- Datum: the face that seats on the motor housing; positions run rearward.
- Supports the shaft's rear bearing, 40 x 12, from -14 to -2. The bearing slides in its seat against a spring washer 2 high. Load: 150 N across, 70 N along. The 17 mm shaft passes through.
- Housing: bore 136 x 6.5 deep; a 4 mm dowel at 45° on a 146 circle, 7 proud.
- Four M6 bolts on a 165 circle at 45°, 7.5 kN each; heads 10 x 6, seated at 26.
- A feedback frame seats at 35: spigot 135.95 x 6, M3 screws at 135, 225 and 315° and a second dowel at 45°, all on the 146 circle.
- A tachogenerator stack, 69.85 across, rests at 10, held by three M3 screws (94 circle; 60, 180, 300°). It is turned for timing by a blade from the side, at 12.
- Signal wires leave at the top by an oval bush, 20 x 11, at 9.5.
- Splash, 95 °C. 3,000 yearly.

Bearing seat, feedback room and wire outlet share one casting, because at 3,000 a year a die with one side slide costs less than separate brackets. The alloy is A380, with 0.9° of draft outside.

The bearing hub reaches 15 mm forward of the seat face and is braced by six ribs. Its bore is 40.01 mm, so the outer ring can slide.

The tachogenerator sits in three arcs of wall bored to 70 mm, which centre it and still let it turn. Bosses in the gaps carry its screws. The blade's hole takes an M12 plug, whose head lies in a recess 8 mm deep.

Bolt holes are cored and narrowest under the heads, so they need no drilling. The corner pockets are cored from both ends with a 2.5 mm web between them, which keeps the metal round the bolts thin.

The part in CadQuery (millimetres):

```python
"""Rear shield."""

from math import cos, radians, sin, sqrt, tan
import cadquery as cq

REAR_AT = 156
FRAME_AT = 191
REAR_L = FRAME_AT - REAR_AT
BODY = 142
BODY_R = 20
STOCK = 0.6  # on cast faces that are machined
REGISTER_D, REGISTER_L, REGISTER_LEAD = 136, 6.5, 1
SPIGOT_D, SPIGOT_L, SPIGOT_BORE = REGISTER_D - 0.05, 6, 129
O_RING_D = 133
O_GROOVE_W = 2.8
O_RING_AT = 2.8
POCKET_WALL, POCKET_RIB, POCKET_BOSS_D, POCKET_R = 2.8, 7.6, 16.6, 1.8
BESIDE_SPIGOT, BESIDE_REGISTER = REGISTER_D / 2 + 1.1, REGISTER_D / 2 + 2.2  # where the corner pockets begin
DIAGONALS = (45, 135, 225, 315)
DOWEL, DOWEL_IN, DOWEL_SLIP_D, DOWEL_SLIP_L = (4, 16), 9, 4.2, 8  # each stands 7 proud, and finds its hole before the spigot enters
DOWEL_CIRCLE, DOWEL_ANGLE = 146, 45  # one clocks each seam from the front shield to the feedback frame
FLANGE_D = 185
BOLT_CIRCLE = 165
WEB = 3.5
TIE_TIP = 2
TIE_L = 180
REAR_BEARING, REAR_BEARING_AT = (17, 40, 24.4, 12), 142
WAVE_H = 2  # the wave washer, as fitted
REAR_HUB_D, REAR_HUB_AT, REAR_HOLE_D, REAR_RIBS, REAR_RIB_H = 48, 141, 20, 6, 5
SIDE_PLUG_AT, SIDE_SINK_D, SIDE_SINK_L, SIDE_PLUG, SIDE_BOSS_TO = 168, 19, 8, (12, 15, 3, 7), 57
TACHO_AT = 166
TACHO_D = 70
TACHO_SEAT_D, TACHO_SEAT_END, TACHO_BOSS_D = 77, 174, 8
EAR_CIRCLE = 94
EAR_ANGLES = (60, 180, 300)
EAR_GAP = 22
COVER_WALL = 2.5
SIGNAL_BUSH, SIGNAL_BUSH_AT = (20, 11, 5.5), 165.5  # oval, so that the plugs pass
BUSH_LEAD = 0.5
TAP_DRILL = {3: 2.5, 4: 3.3, 5: 4.2, 6: 5}
CLEARANCE = {3: 3.4, 4: 4.5, 5: 5.5, 6: 6.6}


def polar(radius, angle):
    return radius * cos(radians(angle)), radius * sin(radians(angle))


def on_circle(diameter, angles):
    return [polar(diameter / 2, a) for a in angles]


def lean(height, angle):
    return height * tan(radians(angle))


def outline(points):
    """A polygon; a third number rounds that corner."""
    corners = [p[:2] for p in points]
    sketch = cq.Sketch().polygon([*corners, corners[0]])
    for x, y, radius in (p for p in points if len(p) == 3):
        sketch = sketch.vertices(cq.selectors.NearestToPointSelector((x, y, 0))).fillet(radius).reset()
    return sketch


def profile(points):
    """Half a section, as (radius, z), to be revolved about z."""
    return cq.Workplane("XZ").placeSketch(outline(points))


def outside_of(line, radius):
    """What the lathe takes off outside a line of (radius, z)."""
    return profile([*line, *((radius, z) for r, z in (line[-1], line[0]) if r != radius)]).revolve()


def inside_of(line):
    return outside_of(line, 0)


def at_each(points, z, body):
    """Copies of a body at points on the level z."""
    return (
        cq.Workplane(origin=(0, 0, z))
        .pushPoints(points)
        .eachpoint(lambda loc: body.val().moved(loc), True)
    )


def core_draft(depth):
    """Degrees of draft on a core of that depth in aluminium."""
    return 10 / sqrt(depth)


def pocket_pair(depth, inner):
    """Two cored pockets outside the radius inner, one on each side of a rib and a boss that lie along x."""
    corner, boss, rib = (BODY / 2 - POCKET_WALL) * sqrt(2), POCKET_BOSS_D / 2, POCKET_RIB / 2
    neck = BOLT_CIRCLE / 2 - boss + 1
    plan = (
        outline([(rib, rib), (neck, rib), (neck + 3, boss), (corner - boss, boss), (corner / 2, corner / 2)])
        .circle(inner, mode="s")
        .reset()
        .vertices()
        .fillet(POCKET_R)
        .reset()
    )
    return (
        cq.Workplane()
        .placeSketch(plan)
        .extrude(depth, taper=core_draft(depth))
        .mirror("XZ", union=True)
    )


def corner_pockets(mouth, floor, inner):
    """A pair on each diagonal."""
    pair = pocket_pair(abs(floor - mouth), inner)
    if floor < mouth:
        pair = pair.rotate((0, 0, 0), (1, 0, 0), 180)
    return (
        cq.Workplane(origin=(0, 0, mouth))
        .polarArray(0, DIAGONALS[0], 360, len(DIAGONALS))
        .eachpoint(lambda loc: pair.val().moved(loc), True)
    )


def drilled(diameter, depth, thread=None, thread_depth=0):
    """A blind hole that goes down from z = 0 and ends in the drill's point; a thread stands at its major diameter."""
    r = diameter / 2
    mouth = [(thread / 2, 0), (thread / 2, -thread_depth), (r, -thread_depth)] if thread else [(r, 0)]
    return profile([(0, 0), *mouth, (r, -depth), (0, -depth - lean(r, 31))]).revolve()


def tapped(thread, thread_depth, depth):
    return drilled(TAP_DRILL[thread], depth, thread, thread_depth)


def bush_seat(length, width, depth):
    """The hole for a bush, down from z = 0, with its lead-in."""
    lead = cq.Workplane(origin=(0, 0, -BUSH_LEAD)).slot2D(length, width).extrude(2 * BUSH_LEAD, taper=-45)
    return cq.Workplane().slot2D(length, width).extrude(-depth).union(lead)


FACE_TO = FLANGE_D / 2 + 2
DOWEL_AT = polar(DOWEL_CIRCLE / 2, DOWEL_ANGLE)

# from the spigot's tip to the rim of its seat
SPIGOT_LINE = [(SPIGOT_D / 2 - 0.8, -SPIGOT_L - STOCK), (SPIGOT_D / 2, -SPIGOT_L + 0.8), (SPIGOT_D / 2, 0), (FACE_TO, 0)]
GROOVE_LINE = [(O_RING_D / 2, -O_RING_AT + O_GROOVE_W / 2), (O_RING_D / 2, -O_RING_AT - O_GROOVE_W / 2)]
# from the lead-in to the floor of the register
REGISTER_LINE = [(REGISTER_D / 2 + lean(REGISTER_LEAD, 30), REAR_L), (REGISTER_D / 2, REAR_L - REGISTER_LEAD), (REGISTER_D / 2, REAR_L - REGISTER_L)]

REAR_SEAT_FLOOR = REAR_BEARING_AT + REAR_BEARING[3] + WAVE_H - REAR_AT
REAR_SEAT_LINE = [(REAR_BEARING[1] / 2 + 0.4, REAR_HUB_AT - REAR_AT), (REAR_BEARING[1] / 2 + 0.005, REAR_HUB_AT - REAR_AT + 0.7), (REAR_BEARING[1] / 2 + 0.005, REAR_SEAT_FLOOR),
                  (REAR_HOLE_D / 2, REAR_SEAT_FLOOR), (REAR_HOLE_D / 2, WEB)]
TACHO_FLOOR, TACHO_TOP = TACHO_AT - REAR_AT, TACHO_SEAT_END - REAR_AT
TACHO_SEAT_LINE = [(TACHO_D / 2 + 0.5, TACHO_TOP), (TACHO_D / 2, TACHO_TOP - 0.5), (TACHO_D / 2, TACHO_FLOOR - 1)]
TIE_SEAT = TIE_TIP + TIE_L - REAR_AT
FRAME_SCREWS = on_circle(DOWEL_CIRCLE, [a for a in DIAGONALS if a != DOWEL_ANGLE])
FRAME_TAP, EAR_TAP = (3, 8, 10.5), (3, 6.5, 8.2)
REAR_DRAFT = 0.9
SIDE_PLUG_FACE = BODY / 2 - SIDE_SINK_L


def rear_shield_casting():
    front, back, hub_top = -STOCK, REAR_L + STOCK, REAR_HUB_AT - REAR_AT
    room, seat = REGISTER_D / 2 - STOCK, REAR_BEARING[1] / 2 - STOCK
    plug = SIDE_PLUG_AT - REAR_AT
    shield = (
        cq.Workplane(origin=(0, 0, front))
        .placeSketch(cq.Sketch().rect(BODY, BODY).vertices().fillet(BODY_R).reset())
        .extrude(back - front, taper=REAR_DRAFT)
    )
    # the feedback room, open to the rear, with the tachogenerator's seat standing in it
    shield = shield.cut(
        profile([(0, front), (REAR_HOLE_D / 2 - STOCK, front), (REAR_HOLE_D / 2 - 0.3, WEB), (room - 1, WEB, 2), (room, back), (0, back)]).revolve()
    )
    shield = shield.union(tacho_seat())
    # spigot, bearing hub and its ribs
    r = SPIGOT_D / 2 + STOCK
    spigot = profile([(r + 0.25, front), (r, -SPIGOT_L), (SPIGOT_BORE / 2, -SPIGOT_L), (SPIGOT_BORE / 2 - 0.4, front)]).revolve()
    hub = profile([(seat - 0.6, front), (seat, hub_top), (REAR_HUB_D / 2, hub_top, 0.8), (REAR_HUB_D / 2 + 0.7, front)]).revolve()
    ribs = (
        cq.Workplane(origin=(0, 0, -front))
        .polarArray((REAR_HUB_D + SPIGOT_BORE) / 4, 0, 360, REAR_RIBS)
        .rect((SPIGOT_BORE - REAR_HUB_D) / 2 + 2, WEB)
        .extrude(REAR_RIB_H + front, taper=5)
        .rotate((0, 0, 0), (1, 0, 0), 180)
    )
    shield = shield.union(spigot).union(hub).union(ribs)
    # the boss behind the side plug
    boss = (
        cq.Workplane(origin=(-(SIDE_BOSS_TO + room + 2) / 2 + 0.5, 0, WEB - 1))
        .placeSketch(cq.Sketch().rect(room + 2 - SIDE_BOSS_TO + 1, SIDE_SINK_D + 6).vertices().fillet(3).reset())
        .extrude(plug + SIDE_SINK_D / 2 + 3 - WEB + 1, taper=2.2)
    )
    shield = shield.union(boss).cut(side_core())
    shield = shield.cut(corner_pockets(front, REAR_L / 2 - COVER_WALL, BESIDE_SPIGOT))
    shield = shield.cut(corner_pockets(back, REAR_L / 2, BESIDE_REGISTER))
    # cored tie bolt holes, narrowest under the heads, and their counterbores
    tie_core = profile([(0, front), (CLEARANCE[6] / 2 + 0.9, front), (CLEARANCE[6] / 2, TIE_SEAT), (5.4, TIE_SEAT), (6, back), (0, back)]).revolve()
    return shield.cut(at_each(on_circle(BOLT_CIRCLE, DIAGONALS), 0, tie_core))


def side_core():
    """The cored hole of the side plug; it is drawn out toward -x."""
    z, hole = SIDE_PLUG_AT - REAR_AT, SIDE_PLUG[0] / 2 - 1.2
    return profile([(-BODY / 2 - 1, z), (-BODY / 2 - 1, z + SIDE_SINK_D / 2 + 0.2), (-SIDE_PLUG_FACE, z + SIDE_SINK_D / 2 - 0.3),
                    (-SIDE_PLUG_FACE, z + hole), (-SIDE_BOSS_TO + 1, z + hole - 0.5), (-SIDE_BOSS_TO + 1, z)]).revolve(360, (0, z), (1, z))


def tacho_seat():
    """Three arcs of wall centre the stack, and three bosses in their gaps carry its ears."""
    bore, rim = TACHO_D / 2 - STOCK, TACHO_SEAT_D / 2
    wall = profile([(bore - 0.8, WEB - 1), (bore, TACHO_TOP), (rim, TACHO_TOP, 0.8), (rim + 0.8, WEB - 1)]).revolve()
    gaps = (
        cq.Workplane()
        .polarArray(bore, EAR_ANGLES[0], 360, len(EAR_ANGLES))
        .rect(EAR_GAP, EAR_GAP + 1)
        .extrude(TACHO_TOP, taper=3)
        .rotate((0, 0, 0), (1, 0, 0), 180)
        .translate((0, 0, TACHO_TOP))
    )
    height = TACHO_FLOOR + STOCK - WEB + 1
    boss = profile([(0, 0), (TACHO_BOSS_D / 2 + 0.4, 0), (TACHO_BOSS_D / 2, height), (0, height)]).revolve()
    return wall.cut(gaps).union(at_each(on_circle(EAR_CIRCLE, EAR_ANGLES), WEB - 1, boss))


shield = (
    rear_shield_casting()
    .cut(outside_of(SPIGOT_LINE, FACE_TO))
    .cut(outside_of(GROOVE_LINE, FACE_TO))
    .cut(inside_of(REAR_SEAT_LINE))
    .cut(cq.Workplane(origin=(0, 0, REAR_L)).circle(FACE_TO).extrude(1))
    .cut(inside_of(REGISTER_LINE))
    .cut(inside_of(TACHO_SEAT_LINE))
)

ears = on_circle(EAR_CIRCLE, EAR_ANGLES)
shield = (
    shield
    .cut(cq.Workplane(origin=(0, 0, TACHO_FLOOR)).pushPoints(ears).circle(TACHO_BOSS_D / 2 + 1).extrude(1))
    .cut(at_each(ears, TACHO_FLOOR, tapped(*EAR_TAP)))
    .cut(at_each(FRAME_SCREWS, REAR_L, tapped(*FRAME_TAP)))
    .cut(drilled(DOWEL[0], DOWEL_IN).translate((*DOWEL_AT, REAR_L)))
    .cut(drilled(DOWEL_SLIP_D, DOWEL_SLIP_L).rotate((0, 0, 0), (1, 0, 0), 180).translate((*DOWEL_AT, 0)))
)

side_hole = (
    cq.Workplane("YZ", origin=(-BODY / 2, 0, SIDE_PLUG_AT - REAR_AT))
    .circle(SIDE_PLUG[0] / 2)
    .extrude(BODY / 2 - SIDE_BOSS_TO + 2)
)
# on the body's top flat
signal_hole = (
    bush_seat(*SIGNAL_BUSH[:2], SIGNAL_BUSH[2] + 1)
    .rotate((0, 0, 0), (1, 0, 0), -90)
    .translate((0, BODY / 2, SIGNAL_BUSH_AT - REAR_AT))
)

result = shield.cut(side_hole).cut(signal_hole)
```
